Hollow shaft of a robot wrist motor: 3,000 rpm, about 0.4 N m at peak. Zero is the rear face of the front bearing; plus is toward the gear.

- Ball bearings, 20 mm bore: 0 to 4, and −30.5 to −26.5.
- Seal lip, 17 mm: 5 to 8.
- Gear's cam, 15 mm bore with a flat 6.83 mm from the axis: 12.8 to 19.3; held axially.
- Magnet ring, 26 mm bore: −13 to −5, bonded.
- Brake pack, 22 mm bore, driven by a flat 10.4 mm from the axis: −23.3 to −17.4, held against its spring.
- Encoder hub, M20 × 0.75 from −35.5 to −31.5, clamps the rear bearing from behind.
- Inside, a slow tube: 10 mm across in front, 15 mm behind −10.2. Its 15 × 4 mm bearing sits at −8.2 to −4.2.
- 3,000 a year.

All these seats share one axis, so the shaft is turned from bar in two chuckings. Torque hardly matters: at the 15 mm cam seat, 0.4 N m gives about 1 MPa. A light shaft starts faster, so I take 7075 at a third of steel's weight, hard anodised because a seal lip runs on it.

The steps fall from a 28 mm flange in the middle to both ends, so every piece slides on from its own side. The magnet ring stops on the flange, the front bearing on a 22 mm shoulder, and the rear bearing on the end of the brake's seat.

Two flats drive the brake pack and the cam, and two circlip grooves hold them axially.

The bore is 11 mm in front and 16 mm at the rear, which leaves 0.5 mm round the slow tube. Between them lies the seat for its bearing. The thinnest wall, under the cam's flat, is 1.3 mm.

The part in OpenSCAD (millimetres):

```openscad
// Small motor shaft. Its axis is z, plus toward the gear; the brief's zero, the rear face of the front bearing, lies at z = 3.5.

$fn = 96;
eps = 0.01;

LEAD_IN = 0.5;
GLUE_GAP = 0.025;
FRONT_WALL = 9.5;
// 6704
BEARING_BORE_R = 10;
BEARING_WIDTH = 4;
BEARING_INNER_R = 11;
// 6700
TUBE_BEARING_R = 7.5;
TUBE_BEARING_WIDTH = 4;
TUBE_BEARING_OUTER_R = 7;
LIP_SEAL_BORE_R = 8.5;
CLUTCH_GAP = 1.2;  // the wave washer of the brake, as fitted
// the wave generator's D-seat, from the gear's face
WAVE_SEAT_R = 7.5;
WAVE_FLAT = 6.8;
WAVE_SEAT = [3.3, 9.8];
SHAFT_BORE_R = 5.5;
SHAFT_POCKET_R = 8;
SLIP_RING_LENGTH = 26;
CUSHION_DEPTH = 1.5;  // an O-ring presses the slip ring home, whatever its length
WHEEL_BORE_R = 11;
WHEEL_T = 1.5;
FRICTION_RING_T = 0.8;
FRICTION_RING_FLAT = 10.3;
LINING_T = 0.8;
// DIN 471, 22 x 1.2
CIRCLIP_GROOVE_R = 10.5;
CIRCLIP_T = 1.2;
CIRCLIP_GROOVE = 1.3;
// DIN 471, 15 x 1
WAVE_CLIP_GROOVE_R = 7.15;
WAVE_CLIP_GROOVE = 1.1;
STANDOFF = 14;
READ_GAP = 3;
TRACK_T = 1.8;
MOTOR_HUB_START = 6;  // the thread in the encoder hub, from the face of its ring

nose = 13;
rotor_bore_r = 13;
stack = 8;
end_turns = 4;
wheel_gap = 6;

// The cartridge's stack along its axis, worked out from its gear and motor.
wall_z = nose - FRONT_WALL;
stack_z = wall_z - 1 - end_turns;
wheel_z = stack_z - stack - wheel_gap;
clutch_z = wheel_z + LINING_T + FRICTION_RING_T;
clip_z = wheel_z - WHEEL_T - LINING_T - FRICTION_RING_T - CLUTCH_GAP;
rear_bearing_z = wheel_z - 7.5;
plate_z = rear_bearing_z - BEARING_WIDTH;
board_z = plate_z - STANDOFF;
ring_z = board_z + READ_GAP;
slip_ring_z = ring_z + TRACK_T;
pocket_z = slip_ring_z + SLIP_RING_LENGTH + CUSHION_DEPTH;
tube_bearing_z = pocket_z + 4;

module ring_section(r0, r1, z0, z1) {
    translate([r0, z0]) square([r1 - r0, z1 - z0]);
}

module motor_shaft_profile() {
    rear = ring_z + MOTOR_HUB_START;
    front = nose + WAVE_SEAT[1] + 2.7;
    journal = BEARING_BORE_R + 0.005;  // k5
    wheel = WHEEL_BORE_R - 0.03;
    rotor = rotor_bore_r - GLUE_GAP;
    wave = WAVE_SEAT_R + 0.005;
    step = wall_z + BEARING_WIDTH;
    pocket = tube_bearing_z;
    seat = TUBE_BEARING_R - 0.005;
    stop = tube_bearing_z + TUBE_BEARING_WIDTH;

    outside = [
        [journal - LEAD_IN, rear],
        [journal, rear + LEAD_IN],
        [journal, rear_bearing_z],
        [wheel - 0.2, rear_bearing_z],
        [wheel, rear_bearing_z + 0.3],
        [wheel, clutch_z],
        [rotor - 0.3, clutch_z],
        [rotor, clutch_z + LEAD_IN],
        [rotor, stack_z],
        [rotor_bore_r + 1, stack_z],
        [rotor_bore_r + 1, stack_z + 2],
        [BEARING_INNER_R, stack_z + 2],
        [BEARING_INNER_R, wall_z],
        [journal, wall_z],
        [journal, step - LEAD_IN],
        [journal - 0.3, step],
        [LIP_SEAL_BORE_R, step],
        [LIP_SEAL_BORE_R, nose + WAVE_SEAT[0] - 0.7],
        [LIP_SEAL_BORE_R - 0.3, nose + WAVE_SEAT[0]],
        [wave, nose + WAVE_SEAT[0]],
        [wave, front - LEAD_IN],
        [wave - LEAD_IN, front]
    ];
    // from the front back to the rear
    inside = [
        [SHAFT_BORE_R, front],
        [SHAFT_BORE_R, stop + 1.3],
        [TUBE_BEARING_OUTER_R - 0.2, stop],
        [seat, stop],
        [seat, pocket],
        [SHAFT_POCKET_R, pocket - 1],
        [SHAFT_POCKET_R, rear]
    ];
    polygon(concat(outside, inside));
}

// For the circlips behind the clutch and before the wave generator.
module motor_shaft_grooves() {
    rear = clip_z - CIRCLIP_T;
    front = nose + WAVE_SEAT[1];
    ring_section(CIRCLIP_GROOVE_R, WHEEL_BORE_R, rear, rear + CIRCLIP_GROOVE);
    ring_section(WAVE_CLIP_GROOVE_R, WAVE_SEAT_R + 0.1, front, front + WAVE_CLIP_GROOVE);
}

difference() {
    rotate_extrude()
        difference() {
            motor_shaft_profile();
            motor_shaft_grooves();
        }

    // flat of the wave generator's seat
    translate([WAVE_FLAT, -WAVE_SEAT_R, nose + WAVE_SEAT[0] + 1])
        cube([2, 2 * WAVE_SEAT_R, WAVE_SEAT[1]]);

    // flat of the friction rings, down from the rotor's shoulder
    translate([FRICTION_RING_FLAT, -WHEEL_BORE_R, clutch_z])
        mirror([0, 0, 1])
            cube([2, 2 * WHEEL_BORE_R, clutch_z - rear_bearing_z + eps]);
}
```
